- Joins two pairs of ears in the swinging hanger of a log grapple. Datum: plate centre, X and Y in its plane.
- Above: two ears, 12.7 mm thick, inner faces at X = ±55, each 78 mm long along Y.
- Below: two ears, 12.7 mm thick, inner faces at Y = ±37.5, each 78 mm long along X.
- All four are welded on all round.
- Load: 24 kN, up through one pair and down through the other.
- The end faces at X = ±74 are the swing stops. They land on guard edges that reach from Y = −34 to +34.
- At full swing, hose nuts come close to the two +Y corners. Keep inside the lines through (±76, 47) and (±46, 61).
- Outdoors, wet, knocked about. 500 a year.

The two ear pairs stand crosswise, so the plate has to carry the load from one direction to the other by bending. Each upper ear pulls with 12 kN, 22 mm beyond the end of the lower ears: 268 N·m. On a 78 mm width, 19.05 mm plate sees 57 MPa, or 114 if a skewed pull loads one ear alone. S355 takes that easily and welds without trouble.

The length of 148 mm follows from the stops and leaves 6 mm outside the upper ears for a fillet weld. The width of 112 mm leaves nearly as much outside the lower ones. The two +Y corners are cut off by 30 × 14 mm to clear the hose nuts; the cut still stays about 5 mm from the upper ears. Corners have a 3 mm radius.

It is a flat outline with no holes, so the laser cuts it complete. Zinc keeps off the rust.

The model, in build123d:

```python
"""Link plate."""

from math import acos, tan
from build123d import *

T19 = 19.05
LINK_PLATE_L = 148
LINK_PLATE_W = 112
LINK_CORNER = (30, 14)  # cut off the two rear corners, to clear the hose nuts


def rounded(corners, plane=Plane.XY):
    """A closed outline through corners (x, y, radius), each rounded with its own radius."""
    turns = []
    for before, (x, y, r), after in zip(corners[-1:] + corners[:-1], corners, corners[1:] + corners[:1]):
        here = Vector(x, y)
        a, b = (Vector(*before[:2]) - here).normalized(), (Vector(*after[:2]) - here).normalized()
        run = r / tan(acos(a.dot(b)) / 2)
        turns.append((here + a * run, here + b * run, -a))
    with BuildSketch(plane) as outline:
        with BuildLine():
            for (start, end, way), (following, _, _) in zip(turns, turns[1:] + turns[:1]):
                if (end - start).length:
                    TangentArc(start, end, tangent=way)
                Line(end, following)
        make_face()
    return outline.sketch


with BuildPart() as plate:
    x, y = LINK_PLATE_L / 2, LINK_PLATE_W / 2
    end = [(x, -y, 3), (x, y - LINK_CORNER[1], 3), (x - LINK_CORNER[0], y, 3)]
    extrude(rounded(end + [(-x, y, r) for x, y, r in end[::-1]]), T19, dir=(0, 0, 1))

result = plate.part
```
